The visible middle of a 97 mm mecanum wheel joins a motor coupling to the two flanges that hold the rollers, and 2,000 are needed a year for indoor robots. From the wheel's middle plane, Z outward, the coupling is a hexagon 12 mm across flats that ends at Z 9, tapped M4 for a pan screw with an 8 mm head, and has a shoulder at Z −5; the flanges' floors fill Z −2 to 2, with a hexagonal opening of 16.55 mm, a 3.1 mm clocking hole at radius 22.9 and five 2.9 × 13 mm tapping screws coming from Z −2 at radius 17. The outer flange forms a cup of 25 mm radius, open at Z 21, and the part passes on 1.35 N m and up to 100 N of wheel load.

Torque should reach the flanges without relying on the screws, so the hub is itself a hexagon, about 16.4 mm across flats, and passes through both floors. Its socket is 13 mm deep and spans the wheel's middle plane, but the wheel load still tips it: the ground contact wanders along each roller, which lies at 45°, to about 13 mm either side of that plane. About the socket's middle, at Z 2.5, 100 N then has a lever of some 15 mm and gives 1.5 N m, and the rollers' side thrust at full torque, 28 N at 48.5 mm, adds 1.35 N m. Spread along the socket, these 2.9 N m press with 6 × 2,900 / (12 × 13²), or about 9 MPa. The torque of 1.35 N m itself adds about 4 MPa at most. ABS, which yields near 40 MPa, bears both, and moulding suits the yearly number.

A 2.5 mm floor takes the M4 screw, whose head sinks in a recess. Five Y-shaped spokes, with stems 3.2 mm and arms 2.8 mm wide, join hub and ring. Each fork has a closed floor that backs a screw boss, and the pilot holes end 1 mm beyond the screws' tips. A 3 mm peg lets the flanges go on in one position only.

The walls have draft. The hub ends at Z −4, 1 mm clear of the coupling's shoulder, so the gate mark there touches nothing. A raised bead borders each window.

The part in CadQuery (millimetres):

```python
"""Wheel centre. Ring, five Y spokes with a bead round each window, and a hub with the 12 mm hexagon socket."""

from math import asin, atan2, cos, pi, radians, sin, sqrt, tan
import cadquery as cq

LEAD_IN = 0.4
HEX_AF = 12
CUP_R = 25
CUP_FLOOR = 2
CENTRE_Z, SPOKE_Z, SPOKES, SPOKE_W, SPOKE_FORK, SPOKE_SPREAD = 20.5, 11, 5, 2.8, 10.5, 18
HUB_R, RING_R, HUB_AF, HUB_END_Z, SOCKET_Z, HUB_FLOOR = 6.2, 21.3, 16.4, -4, 9, 2.5
WHEEL_SCREW_R, PILOT_L, HEX_PLAY, DRAFT = 17, 10, 0.15, 1
BEAD_W, BEAD_H = 1.2, 0.5  # the raised border of each window
PEG_X = -22.9
PEG_D = 3

SLOPE = tan(radians(DRAFT))
HUB_SLOPE = tan(radians(DRAFT * 0.6))
SOCKET_SLOPE = tan(radians(DRAFT * 0.55))

spoke_h, skirt_h = CENTRE_Z - SPOKE_Z, SPOKE_Z - CUP_FLOOR

# angle of a fork arm to its spoke
end_r, spread = RING_R + 0.5, radians(SPOKE_SPREAD)
lean = atan2(end_r * sin(spread), end_r * cos(spread) - SPOKE_FORK)


def polar(r, angle):
    """Point at a radius and an angle in radians."""
    return (r * cos(angle), r * sin(angle))


def arm_at_ring(r, side):
    """Angle at which an arm's edge, side mm from its middle line, meets radius r."""
    return lean - asin((SPOKE_FORK * sin(lean) + side) / r)


def window(z, inset=0.0):
    """Outline of the gap between two spokes."""
    half, arm = SPOKE_W / 2 + 0.2 + inset, SPOKE_W / 2 + inset
    hub, ring = HUB_R + inset, RING_R - inset
    pitch = 2 * pi / SPOKES

    def opposite(p):
        return (p[0] * cos(pitch) + p[1] * sin(pitch), p[0] * sin(pitch) - p[1] * cos(pitch))

    root = (sqrt(hub**2 - half**2), half)
    bend = (SPOKE_FORK + (half * cos(lean) - arm) / sin(lean), half)
    tip = polar(ring, arm_at_ring(ring, -arm))
    return (
        cq.Workplane("XY", origin=(0, 0, z))
        .moveTo(*bend)
        .lineTo(*tip)
        .threePointArc(polar(ring, pitch / 2), opposite(tip))
        .lineTo(*opposite(bend))
        .lineTo(*opposite(root))
        .threePointArc(polar(hub, pitch / 2), root)
        .close()
    )


def pocket(z, inset=0.0):
    """Outline of the gap between the two arms of a spoke."""
    arm, ring = SPOKE_W / 2 + inset, RING_R - inset
    angle = arm_at_ring(ring, arm)
    return (
        cq.Workplane("XY", origin=(0, 0, z))
        .moveTo(*polar(ring, -angle))
        .threePointArc((ring, 0), polar(ring, angle))
        .lineTo(SPOKE_FORK + arm / sin(lean), 0)
        .close()
    )


def around(solid):
    """One copy of a solid for each spoke."""
    return cq.Workplane("XY").newObject(
        [solid.moved(cq.Location((0, 0, 0), (0, 0, 1), i * 360 / SPOKES)) for i in range(SPOKES)]
    )


def hexagon(z, af, end_z, end_af):
    """Drafted hexagon between two heights, sized across flats."""
    return (
        cq.Workplane("XY", origin=(0, 0, z))
        .polygon(6, af / cos(pi / 6))
        .workplane(offset=end_z - z)
        .polygon(6, end_af / cos(pi / 6))
        .loft(ruled=True)
    )


def cone(r1, r2, h, x, z):
    """Upright cone standing at (x, 0, z)."""
    return cq.Solid.makeCone(r1, r2, h, cq.Vector(x, 0, z), cq.Vector(0, 0, 1))


centre = (
    cq.Workplane(obj=cone(CUP_R, CUP_R - (spoke_h - BEAD_H) * SLOPE, spoke_h - BEAD_H, 0, SPOKE_Z))
    .faces(">Z")
    .edges()
    .chamfer(0.4)
)
bead = window(CENTRE_Z).offset2D(BEAD_W).extrude(-BEAD_H)
centre = centre.union(around(bead.val()))
centre = centre.union(cq.Workplane("XY", origin=(0, 0, CENTRE_Z - BEAD_H)).circle(HUB_R - 0.2).extrude(BEAD_H))

pocket_h = spoke_h - 2.2
window_cut = cq.Solid.makeLoft([window(CENTRE_Z).val(), window(SPOKE_Z, spoke_h * SLOPE).val()], True)
pocket_cut = cq.Solid.makeLoft([pocket(CENTRE_Z).val(), pocket(CENTRE_Z - pocket_h, pocket_h * SLOPE).val()], True)
centre = centre.cut(around(window_cut)).cut(around(pocket_cut))

# skirt
skirt = (
    cq.Workplane("XZ")
    .polyline([
        (RING_R + 1.1, SPOKE_Z),
        (RING_R + 1.1 + skirt_h * SLOPE, CUP_FLOOR),
        (CUP_R - skirt_h * SLOPE - 0.4, CUP_FLOOR),
        (CUP_R - skirt_h * SLOPE, CUP_FLOOR + 0.4),
        (CUP_R, SPOKE_Z),
    ])
    .close()
    .revolve(360, (0, 0, 0), (0, 1, 0))
)
centre = centre.union(skirt)

# hub and screw bosses
hub_af = HUB_AF + 0.16
hub = hexagon(SPOKE_Z, hub_af, HUB_END_Z, hub_af - 2 * (SPOKE_Z - HUB_END_Z) * HUB_SLOPE)
boss = cone(3.1 - skirt_h * HUB_SLOPE, 3.1, skirt_h, WHEEL_SCREW_R, CUP_FLOOR)
peg_boss_r = PEG_D / 2 + 0.25
peg_boss = cone(peg_boss_r - skirt_h * HUB_SLOPE, peg_boss_r, skirt_h, PEG_X, CUP_FLOOR)
centre = centre.union(hub).union(around(boss)).union(cq.Workplane(obj=peg_boss))

peg = (
    cq.Workplane("XY", origin=(PEG_X, 0, -CUP_FLOOR - LEAD_IN))
    .circle(PEG_D / 2)
    .extrude(2 * CUP_FLOOR + LEAD_IN)
    .faces("<Z")
    .edges()
    .chamfer(LEAD_IN)
)
centre = centre.union(peg)

socket_af = HEX_AF + HEX_PLAY
centre = centre.cut(
    hexagon(SOCKET_Z, socket_af, HUB_END_Z, socket_af + 2 * (SOCKET_Z - HUB_END_Z) * SOCKET_SLOPE)
)
centre = centre.cut(cq.Workplane("XY", origin=(0, 0, SOCKET_Z)).circle(4.3 / 2).extrude(HUB_FLOOR))
centre = centre.cut(
    cq.Workplane(obj=cone(4.15, 4.3, CENTRE_Z - SOCKET_Z - HUB_FLOOR, 0, SOCKET_Z + HUB_FLOOR))
)
centre = centre.cut(around(cone(1.2, 1.1, PILOT_L, WHEEL_SCREW_R, CUP_FLOOR)))

result = centre
```
